The dirt bin of a floor robot is held by a sprung catch in its rear wall. A finger presses it down and then draws the bin out.

Heights are from the floor of the chute in which it slides; distances from the robot's vertical axis.
- Chute: 30 wide at its floor, widening 0.6 degrees a side, from 148.5 to a rear wall of 160 inside radius. The floor is 2 thick with a 5.4 hole at 155.
- Catch edge on the robot's shell: inner radius 159, lower edge at height 39.
- Finger opening in the rear wall: 24 wide, from height 13.7 up. The outside radius is 162.
- The lid's tab, 22 wide, lies over the middle at height 36.5, and its hook hangs down to 24.4.
- Spring: 6.6 outside, 17 long as fitted, 2.4 N, and 3.4 N after the 3 mm stroke.
- The bin's gasket pulls with 10 N.
- 60,000 a year.

The lid fills the middle of the chute, so the catch has to pass on both sides of it. I use two cheeks, about 2 mm thick, with a barb on each and a finger pad between them.

The barbs reach height 40.6 and overlap the shell's edge by 1.6 mm. Pressed down 3 mm, they clear it by 1.4 mm. Their front slopes, so the latch ducks by itself when the bin is pushed in. Each carries 5 N. They come free after 1.6 mm, where the spring gives 2.9 N. The gasket's 10 N rubs at the shell and again in the chute; with an assumed friction of 0.2, release takes about 2.9 + 2 x 0.2 x 10 = 6.9 N.

The finger presses well behind the middle, which would tilt a short slider until it jams. The cheeks are therefore guided over 35 mm, with 0.15 mm of play. Acetal slides on the bin without grease.

The pad has three grip ridges and a lip 1.5 mm high, by which the finger draws the bin. Below it, a stem guides the spring and passes through the floor's hole, where a screw with a wide head keeps the latch in.

The part in CadQuery (millimetres):

```python
"""Latch. Two cheeks, guided over 35 mm, carry the barbs; the pad between them reaches the bin's rear face and has a lip to draw the bin by.

The chute's floor lies at z = 30 here, so z is 30 more than the brief's heights. The robot's axis is x = y = 0, and its rear is toward +y."""

import math
import cadquery as cq

WALL = 2
DRAFT = 0.6
LEAN = math.tan(math.radians(DRAFT))
FLOOR_Z = 10
BIN_R = 162
BIN_Z = 12.1
CHUTE_X, CHUTE_Y, CHUTE_Z, LATCH_Y, LATCH_TOP, LATCH_TRAVEL = 15, 148.5, 28, 155, 49, 3
LATCH_GUIDE, LATCH_PLAY, BARB_Y, BARB_TOP, POCKET_X = 67.6, 0.15, 158.2, 70.6, 12  # the top of its cheeks; half the width of the finger's pocket
CLICK_Y = 149
PILOT = {2.2: 1.8, 2.9: 2.4}


def peg(x, y, z0, z1, d):
    """Round, d across at z0, and narrowing toward z1 by the draft."""
    h = abs(z1 - z0)
    cone = cq.Solid.makeCone(d / 2, d / 2 - h * LEAN, h, cq.Vector(x, y, z0), cq.Vector(0, 0, math.copysign(1, z1 - z0)))
    return cq.Workplane(obj=cone)


def slab(x0, x1, y0, y1, z0, z1, draft=DRAFT):
    """A drafted block; it is at size at z0 and narrows toward z1."""
    inset = abs(z1 - z0) * math.tan(math.radians(draft))
    return (
        cq.Workplane("XY", origin=((x0 + x1) / 2, (y0 + y1) / 2, z0))
        .rect(x1 - x0, y1 - y0)
        .workplane(offset=z1 - z0)
        .rect(x1 - x0 - 2 * inset, y1 - y0 - 2 * inset)
        .loft(ruled=True)
    )


def box(x0, x1, y0, y1, z0, z1):
    return cq.Workplane("XY", origin=(x0, y0, z0)).box(x1 - x0, y1 - y0, z1 - z0, centered=False)


def turned(profile):
    """A profile of (r, z) revolved about z."""
    return cq.Workplane("XZ").polyline(profile).close().revolve(360, (0, 0, 0), (0, 1, 0))


def pilot(x, y, mouth, floor, screw):
    """A cored hole for a thread-forming screw, with a lead-in."""
    r, inward = PILOT[screw] / 2, math.copysign(0.3, floor - mouth)
    return turned([(0, mouth), (r + 0.3, mouth), (r, mouth + inward), (r - abs(floor - mouth) * LEAN, floor), (0, floor)]).translate((x, y, 0))


def bin_body(inset):
    """The bin's drafted round outline, solid."""
    r, z = BIN_R - inset, BIN_Z + 4 + inset / 2
    return turned([(0, z), (r + 6 * LEAN, z), (r + 70 * LEAN, FLOOR_Z + 70), (0, FLOOR_Z + 70)])


def latch_room(play):
    """The inside of the chute."""
    chute = slab(-CHUTE_X + play, CHUTE_X - play, CHUTE_Y + play, 180, CHUTE_Z + WALL, 80, -DRAFT)
    return chute.intersect(bin_body(WALL + play))


def latch_scoop():
    """The room for a finger, between the latch's cheeks."""
    return slab(-POCKET_X - 0.7, POCKET_X + 0.7, 100, 200, LATCH_TOP, 80, -DRAFT)


low, under, x = CHUTE_Z + WALL + LATCH_TRAVEL, LATCH_TOP - WALL, POCKET_X + 0.7

barb = [(CHUTE_Y + 0.3, LATCH_GUIDE), (BARB_Y - 1, BARB_TOP), (BARB_Y, BARB_TOP), (BARB_Y + 0.05, LATCH_GUIDE)]
barbs = (
    cq.Workplane("YZ")
    .polyline(barb)
    .close()
    .extrude(20)
    .intersect(slab(x + 0.35, CHUTE_X + 0.1, 100, 200, LATCH_GUIDE, 75))
    .mirror("YZ", union=True)
)

pad = turned(
    [(LATCH_Y, under), (BIN_R + 0.3, under), (BIN_R + 0.3, LATCH_TOP + 1.5), (BIN_R - 1, LATCH_TOP + 1.5), (BIN_R - 1.2, LATCH_TOP), (LATCH_Y, LATCH_TOP)]
).intersect(box(0.4 - POCKET_X, POCKET_X - 0.4, 100, 200, 0, 80))

pocket = slab(-x - 0.5, x + 0.5, CLICK_Y + 2, 200, low, under).intersect(peg(0, 0, low, under, 2 * (BIN_R - 3.2)))

latch = (
    latch_room(LATCH_PLAY)
    .intersect(box(-20, 20, 100, 200, low, LATCH_GUIDE))
    .cut(latch_scoop())
    .cut(slab(-x, x, 100, CLICK_Y + 0.4, LATCH_TOP, low, -DRAFT))
    .cut(pocket)
    .union(pad)
    .union(barbs)
    .union(peg(0, LATCH_Y, LATCH_TOP - 1, CHUTE_Z, 5.2))
)
for y in (152, 154.5, 157):
    latch = latch.union(box(-10, 10, y, y + 1, LATCH_TOP, LATCH_TOP + 0.6))
latch = latch.cut(pilot(0, LATCH_Y, CHUTE_Z, under, 2.2))

result = latch
```
